In a recirculating guide, 4 mm balls leave a loaded row at each side of the carriage, turn round and go back through a bore. This part is the inner wall of both turns at one end of the carriage.

From the middle of the carriage's end face: loaded rows at ±21 mm, return bores at ±10 mm, all at one height. The bores are 4.4 mm, widened to 6.5 mm for the first 1.6 mm. M3 threads lie at ±3.5 mm. The outer wall of the turns is in a separate cap, whose flat face stands 1.5 mm from the carriage; that cap has round sockets, 5.3 mm wide and 1.7 mm deep, at the two screws, and must be located by this part.

Balls pass at up to 125 mm/s and push only on each other. Room is 43 mm wide and 10 mm high. Grease is present. Make 3,000 a year.

Balls must roll quietly over a smooth curved wall with little load, which suits moulded acetal. The turn's centre line has a radius of half the distance between row and bore: (21 − 10) / 2 = 5.5 mm.

A plate of 41.6 x 8 mm and 1.5 mm thick fills the gap to the cap. Two half-round islands of 4 mm radius stand on it, centred at ±15.5 mm, each with a groove of 4.4 mm diameter for the balls. The plate has openings of the same size at both rows and both bores.

Two hollow spigots of 6.4 mm go into the widened bores. They locate the part directly on the ball path, so hardly a step is left where balls cross. On the other face, two collars of 5.2 mm round the screw holes locate the cap. The mould parts at the face that lies on the carriage.

The part in FreeCAD (millimetres):

```python
"""Return guide. The inner wall of both turns. Two spigots locate it in the return bores, and two collars locate the cap on it. x = 0 is the plate's face toward the cap; the carriage's end face lies at x = -1.5."""

import FreeCAD as App
import Part
from FreeCAD import Vector

SIDES = (-1, 1)
CLEAR = {3: 3.4, 4: 4.5, 5: 5.5}
BALL_Y = 21
RETURN_Y, RETURN_D = 10, 4.4
TURN_R = (BALL_Y - RETURN_Y) / 2
GUIDE_T, ISLAND_R, ISLAND_PLAY = 1.5, 4, 0.1
TURN_Y = RETURN_Y + TURN_R
CAP_H = 8
CAP_Y = 20.8
CAP_SCREW_Y, COLLAR_D, COLLAR_L = 3.5, 5.2, 1.5
CAP_SPIGOT_D, CAP_SPIGOT_L = 6.5, 1.5
PEG_PLAY = 0.2  # half of it comes off the diameter of the spigots
CAP_HOLES = [s * CAP_SCREW_Y for s in SIDES]


def x_cylinder(d, x, length, y):
    """A cylinder along +x that starts at x."""
    return Part.makeCylinder(d / 2, length, Vector(x, y, 0), Vector(1, 0, 0))


def turn_channel(side):
    """The balls' way round the turn on that side; x = 0 is the turn's middle."""
    circle = Part.Circle(Vector(0, side * RETURN_Y, 0), Vector(1, 0, 0), RETURN_D / 2)
    section = Part.Face(Part.Wire(circle.toShape()))
    return section.revolve(Vector(0, side * TURN_Y, 0), Vector(0, 0, side), 180)


part = Part.makeBox(GUIDE_T, 2 * CAP_Y, CAP_H, Vector(-GUIDE_T, -CAP_Y, -CAP_H / 2))

island_h = RETURN_D - 2 * ISLAND_PLAY
for s in SIDES:
    island = Part.makeCylinder(ISLAND_R, island_h, Vector(0, s * TURN_Y, -island_h / 2), Vector(0, 0, 1), 180)
    island.rotate(Vector(0, s * TURN_Y, 0), Vector(0, 0, 1), -90)
    part = part.fuse(island.cut(turn_channel(s)))

spigot_end = -GUIDE_T - CAP_SPIGOT_L
spigots = [x_cylinder(CAP_SPIGOT_D - PEG_PLAY / 2, spigot_end, CAP_SPIGOT_L, s * RETURN_Y) for s in SIDES]
part = part.multiFuse(spigots).removeSplitter()
part = part.makeChamfer(0.3, [e for e in part.Edges if abs(e.CenterOfMass.x - spigot_end) < 1e-3])

collars = [x_cylinder(COLLAR_D, 0, COLLAR_L, y) for y in CAP_HOLES]
part = part.multiFuse(collars).removeSplitter()
part = part.makeChamfer(0.3, [e for e in part.Edges if abs(e.CenterOfMass.x - COLLAR_L) < 1e-3])

holes = [x_cylinder(RETURN_D, spigot_end, GUIDE_T + CAP_SPIGOT_L, s * y) for s in SIDES for y in (RETURN_Y, BALL_Y)]
holes += [x_cylinder(CLEAR[3], -GUIDE_T, COLLAR_L + GUIDE_T, y) for y in CAP_HOLES]
for hole in holes:
    part = part.cut(hole)

result = part.removeSplitter()
Part.show(result)
```
